In our gel electrophoresis supply, the transformer's coil end passes out through the rear wall. Design the part that closes that opening. It keeps fingers, water and ethanol off windings at up to 274 V on 115 V mains and passes heat to the room.

Datum: window centre on the wall's inner face; x right and y up, seen from outside. In mm:
- Wall: 1.5 thick; window 75.5 × 60.5, corners R9. Air slots end at x = −47.5, all below y = 12.6; keep them open.
- Cover, outside the wall: lower edge above the window at y = 29.2.
- Core: 95.25 × 79.4, clamps the part to the wall. Four screws at x ±39.7, y ±31.75; their 4.9 diameter insulating shoulders reach 0.5 past the wall.
- Coil end: 62.8 × 47.4, standing 15.7 beyond the core's face. Keep 2 of air round it.
- Earth tab: 6.3 square foot, inside, left of the core.
- Label: 31.5 × 10.5, outside.

Set on its back, the supply may rest here: 5.85 kg × 9.81 = 57 N. Rooms reach 40 °C. We need 2,000 a year.

A live winding needs a skin without open corners, which a folded box would have. So this is one cup with a flange, drawn from 1 mm DC01 steel and powder coated against splashes.

The cup is 71 × 56 mm and stands 17 mm outside the wall. That leaves 2.8 mm over the coil's end and at least 3.1 mm beside it, but about 2.1 mm at its corners. The 7 mm corners help the sheet to draw. The end's 5 mm edge radius still clears the coil's upper and lower edges by about 2.6 mm.

In the window the cup has 2.25 mm all round. Its 2 mm root radius, set by a restrike, ends within that gap, so the flange lies flat on the wall. The flange is 94 × 76.5 mm and stops 0.5 mm short of the slots. Its 5 mm holes take the screws' shoulders and are pierced after drawing, which would shift them.

A 14 mm wide ear passes the core's side above the slots and carries the earth tab.

Bearing evenly, 57 N on the side walls' 239 mm² is only 0.24 MPa.

CAD program (OpenSCAD, mm):

```openscad
/* End bell. */

$fn = 96;

SHEET = 1.5;
TONGUE = 31.75;
LEG = TONGUE / 2;
CORE_W = 6 * LEG;
CORE_H = 5 * LEG;
BOLTS = [for (sx = [-1, 1], sz = [-1, 1]) [sx * 2.5 * LEG, sz * 2 * LEG]];
BELL = [71, 56];
BELL_T = 1;
BELL_PROUD = 17;
BELL_FLANGE = [94, 76.5];
BELL_CORNER = 7;
BELL_EDGE = 5;
BELL_ROOT = 2;
BOLT_HOLE = 5;
EAR_AT = [-51.5, 22];  // for the bell's earth tab
EAR_W = 14;

function arc(c, r, a0, a1, n = $fn / 4) =
    [for (i = [0 : n]) let (a = a0 + (a1 - a0) * i / n) c + r * [cos(a), sin(a)]];

// The skin's profile from root to top, measured out from a corner's axis; its foot goes 1 into the flange.
function skin(inset) =
    let (
        wall = BELL_CORNER - inset,
        root = BELL_ROOT + inset,
        edge = BELL_EDGE - inset,
        top = BELL_PROUD + SHEET - inset
    )
    concat(
        [[wall + root, -inset - 1]],
        arc([wall + root, root - inset], root, 270, 180),
        arc([wall - edge, top - edge], edge, 0, 90)
    );

module rounded_rectangle(size, r) {
    offset(r) square([size[0] - 2 * r, size[1] - 2 * r], center = true);
}

// Section across the bell, with the corners' axes at half to each side.
module section(half, inset) {
    pts = skin(inset);
    n = len(pts);
    polygon(concat(
        [for (p = pts) [half + p[0], p[1]]],
        [for (i = [n - 1 : -1 : 0]) [-half - pts[i][0], pts[i][1]]]
    ));
}

// What lies inside the bell's outer skin, or inside a skin so much further in; the flange's outer face is z = 0.
module bell_body(inset) {
    x = BELL[0] / 2 - BELL_CORNER;
    y = BELL[1] / 2 - BELL_CORNER;
    pts = skin(inset);

    translate([-CORE_W, -CORE_H, -inset - 20])
        cube([2 * CORE_W, 2 * CORE_H, 20]);
    rotate([90, 0, 90])
        linear_extrude(2 * x, center = true) section(y, inset);
    rotate([90, 0, 0])
        linear_extrude(2 * y, center = true) section(x, inset);
    for (sx = [-1, 1], sy = [-1, 1])
        translate([sx * x, sy * y, 0])
            rotate_extrude()
                polygon(concat(
                    [[0, pts[0][1]]],
                    pts,
                    [[0, pts[len(pts) - 1][1]]]
                ));
}

module flange() {
    difference() {
        union() {
            rounded_rectangle(BELL_FLANGE, BELL_EDGE);
            translate([-BELL_FLANGE[0] / 2, EAR_AT[1]])
                rounded_rectangle([2 * EAR_W, EAR_W], BELL_ROOT);
        }
        for (p = BOLTS)
            translate(p) circle(BOLT_HOLE / 2);
    }
}

difference() {
    intersection() {
        bell_body(0);
        linear_extrude(4 * BELL_PROUD, center = true) flange();
    }
    bell_body(BELL_T);
}
```
